In a motor's holding brake, springs press a 25 mm lining disc with 63 N against a stationary plate, which takes about 0.27 N m of friction torque. Three M2 screws at 14.8 mm radius, at 90°, 210° and 330°, hold the plate on spacers 3.8 mm across. A square hub on the shaft, 16.1 mm over its rounded corners, turns through the middle. Two coil leads, 0.8 mm each and side by side, pass at 0°, outside the disc. The surrounding housing has a 34.2 mm bore. The plate's position and flatness help to set a working gap of only 0.12 mm. Make 20,000 a year.

Flatness and a clean steel friction face matter most here, and the outline is simple. I blank it from DC01 strip, plate it and grind it to 2.5 mm.

The outside is 33.6 mm, which clears the housing by 0.3 mm all round. The bore is 17 mm, so the hub's corners pass with over 0.4 mm. Between bore and disc rim there is a friction ring 4 mm wide and 264 mm² in area, and the pressure on the lining is 63 / 264 = 0.24 MPa.

The screw holes are 2.2 mm, narrower than the strip is thick. Punches that slender would break early, so the holes are drilled in a jig after blanking.

For the leads, a round-ended notch 3 mm wide runs in from the rim to 13.4 mm radius. It stops 0.9 mm outside the disc, so the wires stay clear of the lining.

The part in FreeCAD (millimetres):

```python
"""Fixed plate."""

import math
import FreeCAD as App
import Part
from FreeCAD import Vector

M2_CLEAR = 2.2
YOKE_D = 34
WINDOW_D = 25.2
BRAKE_CIRCLE_R = (YOKE_D + WINDOW_D) / 4
BRAKE_SCREW_ANGLES = (90, 210, 330)
LEAD_NOTCH_W = 3
LEAD_NOTCH_R = 13.4
PLATE_D = 33.6
PLATE_T = 2.5
PLATE_BORE = 17


def polar(radius, degrees):
    return radius * math.cos(math.radians(degrees)), radius * math.sin(math.radians(degrees))


def ring_of(radius, angles, z=0):
    return [Vector(*polar(radius, a), z) for a in angles]


def notch(wide, floor):
    """A round-ended notch from the rim down to a radius, along x."""
    r = wide / 2
    outer = floor + PLATE_D / 2
    a = Vector(floor + r, r, 0)
    b = Vector(floor + r, -r, 0)
    c = Vector(outer, -r, 0)
    d = Vector(outer, r, 0)
    wire = Part.Wire([
        Part.Arc(a, Vector(floor, 0, 0), b).toShape(),
        Part.LineSegment(b, c).toShape(),
        Part.LineSegment(c, d).toShape(),
        Part.LineSegment(d, a).toShape(),
    ])
    return Part.Face(wire).extrude(Vector(0, 0, PLATE_T))


plate = Part.makeCylinder(PLATE_D / 2, PLATE_T)
plate = plate.cut(Part.makeCylinder(PLATE_BORE / 2, PLATE_T))
plate = plate.cut(notch(LEAD_NOTCH_W, LEAD_NOTCH_R))
for p in ring_of(BRAKE_CIRCLE_R, BRAKE_SCREW_ANGLES):
    plate = plate.cut(Part.makeCylinder(M2_CLEAR / 2, PLATE_T, p))

result = plate.removeSplitter()
Part.show(result)
```
